This is the outboard half of a drone's left aileron. The inboard half has the control horn and drives it, so the two must turn as one.

Datum: the wing's chord plane, x aft, y outboard from the aircraft's centre. The hinge line is at x 105, z 3.4, on a 2 mm steel wire that is drawn in from the tip. The halves meet at y 775. A fixed hinge lug, 4 mm wide, stands at y 773 to 777 and reaches aft to x 108.2. The wing tip begins at y 1,050.

The inboard half has a socket in its end face, 6.3 mm across and 8.45 mm deep, open to its hollow, at x 115, z 2.6.

Behind the hinge the surface continues the wing: 13% thick, trailing edge at x 146 by the joint and x 140 at the tip. The wing's fixed skin ends at x 101.5.

It swings ±20°. In a 30 m/s dive the air puts about 0.07 N m on this half. Keep it light. 60 a year, and the powder printer takes 400 mm.

With only 0.07 N m to carry, lightness and a true hinge line decide the shape. I print a closed shell in PA12 with 0.9 mm walls. It is 273 mm long without its peg, so it fits the printer.

Solid ends, 5 mm thick at the hinge, turn on the wire. The bore is drilled to 2.05 mm after printing, since a printed hole would be too rough for a 2 mm wire. Between the ends the wire crosses the hollow and touches nothing.

The nose is round about the hinge, with a radius of 5.1 mm at the joint and 4.4 mm at the tip, so it keeps its distance from the wing through the ±20°. The shell's front edges do not: they stand up to 6.4 mm above and below the hinge, and at full throw one of them swings 2.2 mm forward. The 3.5 mm slot to the skin then closes to 1.3 mm, which still clears.

At the joint a 6 mm peg, 5 mm long, enters the inboard half's socket. It lines up the two halves 10 mm behind the hinge, and the bonded end faces carry the torque. A notch beside it clears the fixed lug by 1.5 mm at its side and by at least 1.1 mm behind it.

The peg has a 4 mm bore and the outer end a 4.5 mm hole, so the loose powder can be blown out.

The part in CadQuery (millimetres):

```python
"""Left outer aileron. It is drawn as a right one and mirrored at the end, so outboard is -y in the result."""

import math
import cadquery as cq

ROOT_Y = 126
TIP_Y = 1050
ROOT_EDGES, TIP_EDGES = (-75, 160), (-20, 140)  # leading, trailing
THICKNESS, TRAILING = 0.13, 0.95  # share of the chord; half the trailing edge
HINGE_RIB_Y = 775
AILERON_Y = 500
AILERON_AT = (105, 3.4)
HINGE_D = 2
AILERON_PLAY = 1.5
HINGE_BORE = HINGE_D + 0.05


def block(x, y, z):
    """A box between the given limits."""
    return cq.Workplane(origin=(x[0], y[0], z[0])).box(x[1] - x[0], y[1] - y[0], z[1] - z[0], centered=False)


def spanwise(at, y, d):
    """A cylinder along y through the point (x, z)."""
    return cq.Workplane("XZ", origin=(at[0], y[0], at[1])).circle(d / 2).extrude(y[0] - y[1])


def half_thickness(u):
    """A four-digit aerofoil, 1 at its thickest; u runs from -1 under the trailing edge round the nose to 1 above it."""
    s = u * u
    return 10 * (0.2969 * u - math.copysign(0.126 * s + 0.3516 * s**2 - 0.2843 * s**3 + 0.1036 * s**4, u))


def foil(edges, u, depth=0.0):
    """(x, z) on the wing's section between its leading and trailing edge, so deep under the outside."""
    chord = edges[1] - edges[0]

    def outside(u):
        s = u * u
        return edges[0] + chord * s, chord * (s * (1 - s) * (0.23 - 0.16 * s) + THICKNESS / 2 * half_thickness(u)) + TRAILING * u * abs(u)

    (x, z), (x0, z0), (x1, z1) = outside(u), outside(u - 1e-5), outside(u + 1e-5)
    step = math.hypot(x1 - x0, z1 - z0)
    return x + depth * (z1 - z0) / step, z - depth * (x1 - x0) / step


def wing_edges(y):
    t = (y - ROOT_Y) / (TIP_Y - ROOT_Y)
    return tuple(a + (b - a) * t for a, b in zip(ROOT_EDGES, TIP_EDGES))


def foil_section(y, edges, depth=0.0, reach=1.0):
    """A closed section that reaches so far along the chord."""
    us = [math.sqrt(reach) * math.copysign(abs(k / 20) ** 1.2, k) for k in range(-20, 21)]
    points = [cq.Vector(x, y, z) for x, z in (foil(edges, u, depth) for u in us)]
    edge = cq.Edge.makeSpline(points, parameters=list(range(len(points))), scale=False)
    return cq.Wire.assembleEdges([edge, cq.Edge.makeLine(edge.endPoint(), edge.startPoint())])


def wing(y0, y1, depth=0.0, reach=1.0):
    """The solid right wing between two stations, so deep under its outside."""
    sections = [foil_section(y, wing_edges(y), depth, reach) for y in (y0, y1)]
    return cq.Workplane(obj=cq.Solid.makeLoft(sections, True))


ALL = (-1500, 1500)
LUG_Y = (HINGE_RIB_Y - 2, HINGE_RIB_Y + 2)
SURFACE_WALL, END_WALL, AILERON_NOSE = 0.9, 5, (5.8, 4.4)


def nose(y0, y1, less=0.0):
    x, z = AILERON_AT
    r0, r1 = (AILERON_NOSE[0] + (AILERON_NOSE[1] - AILERON_NOSE[0]) * (v - AILERON_Y) / (TIP_Y - AILERON_Y) - less for v in (y0, y1))
    return cq.Workplane(obj=cq.Solid.makeCone(r0, r1, y1 - y0, cq.Vector(x, y0, z), cq.Vector(0, 1, 0)))


def aileron(y, hollow):
    x = AILERON_AT[0]
    room = (
        wing(*hollow, SURFACE_WALL, 0.97)
        .cut(block((-100, x + 1.2), ALL, ALL))
        .union(nose(*hollow, SURFACE_WALL))
    )
    return (
        wing(*y)
        .cut(block((-100, x), ALL, ALL))
        .union(nose(*y))
        .cut(room)
        .cut(spanwise(AILERON_AT, (y[0] - 1, y[1] + 1), HINGE_BORE))
        .cut(block((0, x + 4.5), LUG_NOTCH, ALL))
    )


AILERON_PEG, AILERON_PEG_D = (AILERON_AT[0] + 10, 2.6), 6
AILERON_END, LUG_NOTCH = TIP_Y - AILERON_PLAY, (LUG_Y[0] - AILERON_PLAY, LUG_Y[1] + AILERON_PLAY)


def make_right_outer_aileron():
    y, hollow = (HINGE_RIB_Y + 0.05, AILERON_END), (LUG_NOTCH[1] + END_WALL, AILERON_END - END_WALL)
    return (
        aileron(y, hollow)
        .union(spanwise(AILERON_PEG, (y[0] - END_WALL, y[0] + 1), AILERON_PEG_D))
        .cut(spanwise(AILERON_PEG, (y[0] - END_WALL - 1, hollow[0] + 1), 4))
        .cut(spanwise(AILERON_PEG, (hollow[1] - 1, y[1] + 1), 4.5))
    )


result = make_right_outer_aileron().mirror("XZ")
```
